A 63 A miniature circuit breaker trips on a short circuit by a solenoid. This is its plunger, which a three-turn coil pulls toward a fixed core.

- It slides in a plastic sleeve whose bore is 5.16 mm at the closed end and 5.46 mm at 16.7 mm from it.
- The core's rim, 5 mm across, lies 13.9 mm from that end. Its conical recess narrows from 4.5 to 2.8 mm over 1.8 mm, then holds the return spring.
- The stroke is 4.2 mm, from the closed end to the core.
- The spring, 2.6 mm outside and 2.2 mm inside, pushes with 0.5 N at rest plus 0.165 N/mm.
- A non-magnetic 1.8 mm rod, knurled for its press fit, runs through it and must not slip.
- It pulls in between 189 and 315 A AC.
- At 3000 A it saturates and pulls with about 1.6 N/mm² (2 T).
- We need 2 million a year.

The difficulty is pulling across 4.2 mm with only three turns. A coned nose helps: it narrows from 4.4 to 2.7 mm over 1.8 mm, so at rest the nearest iron is 2.6 mm away. Flat poles would start 4.2 mm apart.

Zinc-plated low-carbon steel C10C carries the flux well and can be cold headed, which suits 2 million a year.

The body is 5 mm across, which leaves 0.16 mm in the narrow end of the sleeve. The length of 11.5 mm gives the stroke. At its end a 0.3 mm shoulder lands on the core's rim, while the cones stay 0.05 mm apart, so they can't wedge together. In a 3000 A fault the pull is about 1.6 x 17 mm² = 27 N, or 7 N/mm² on the 3.7 mm² of rim, before impact.

The flat 2.7 mm nose seats the 2.6 mm spring. The 1.76 mm bore grips the rod with 0.04 mm of interference.

CAD program (OpenSCAD, mm):

```openscad
// Plunger. Its nose is at z = 0; the end at z = 11.5 rests on the sleeve's closed end.

$fn = 96;

CORE_R = 2.5;
CONE_L = 1.8;
PLUNGER_L = 11.5;
STRIKER_R = 0.9;

PLUNGER = [
    [STRIKER_R - 0.02, 0],
    [1.35, 0],
    [2.2, CONE_L],
    [CORE_R, CONE_L],
    [CORE_R, PLUNGER_L - 0.3],
    [CORE_R - 0.3, PLUNGER_L],
    [STRIKER_R - 0.02, PLUNGER_L]
];

// A round piece about z, from [r, z] points.
module turned(profile) {
    rotate_extrude()
        polygon(profile);
}

turned(PLUNGER);
```
